All the thrust of a drone's propeller, 411 N, plus 89 N of bearing preload, goes from the shaft into the lower bearing through this part. It must also clamp the stack of inner rings firmly.

From the bearing's lower face, upward: the inner ring has a 15 mm bore and a face out to 20.4 mm, and the shaft ends at 2 mm, with three M3 threads on a 9 mm circle. Downward, a fixed cover leaves 29 mm of diameter to 4 mm depth, then 22 mm to its floor at 7.3 mm. Screw heads are 5.5 mm wide and 3 mm high. The part turns at up to 4,955 rpm. One per motor makes 1,000 a year.

The part is a small disc with a nose, turned from stainless 420 bar, faced on the parted side, drilled in a jig and hardened to 45 HRC.

Three M3 screws at 1.3 N m pull with 3 × 1.3/(0.2 × 0.003) = 6.5 kN, thirteen times the 500 N that the part must pass on, so the joint never opens. The nose is 1 mm high and stops 1 mm short of the shaft. If it touched, the screws would clamp the shaft's end and leave the rings loose.

At 14.85 mm the nose centres the disc in the bearing's bore. The disc is 20 mm across, so it bears on the inner ring's face and stays off the seal and the outer ring. It is 2.5 mm thick, which leaves 1.8 mm between the screw heads and the cover's floor.

The part in CadQuery (millimetres):

```python
"""Shaft retainer. Hardened end plate that carries the thrust. Its nose centres it in the bearing and stops short of the shaft, so the screws clamp the inner rings."""

import cadquery as cq

LEAD_IN = 0.3
M3_CLEAR = 3.4
BEARING_BORE = 15
RETAINER_D = 20
RETAINER_T = 2.5
RETAINER_NOSE = 1
RETAINER_PLAY = 0.15
END_SCREWS = 3
END_PCD = 9

nose = BEARING_BORE - RETAINER_PLAY
retainer = (
    cq.Workplane("XY")
    .circle(RETAINER_D / 2)
    .extrude(-RETAINER_T)
    .faces("<Z")
    .edges()
    .chamfer(LEAD_IN)
    .union(
        cq.Workplane("XY")
        .circle(nose / 2)
        .extrude(RETAINER_NOSE)
        .faces(">Z")
        .edges()
        .chamfer(LEAD_IN)
    )
)
end_holes = (
    cq.Workplane("XY", origin=(0, 0, -RETAINER_T))
    .polarArray(END_PCD / 2, 0, 360, END_SCREWS)
    .circle(M3_CLEAR / 2)
    .extrude(RETAINER_T + RETAINER_NOSE)
)

result = retainer.cut(end_holes)
```
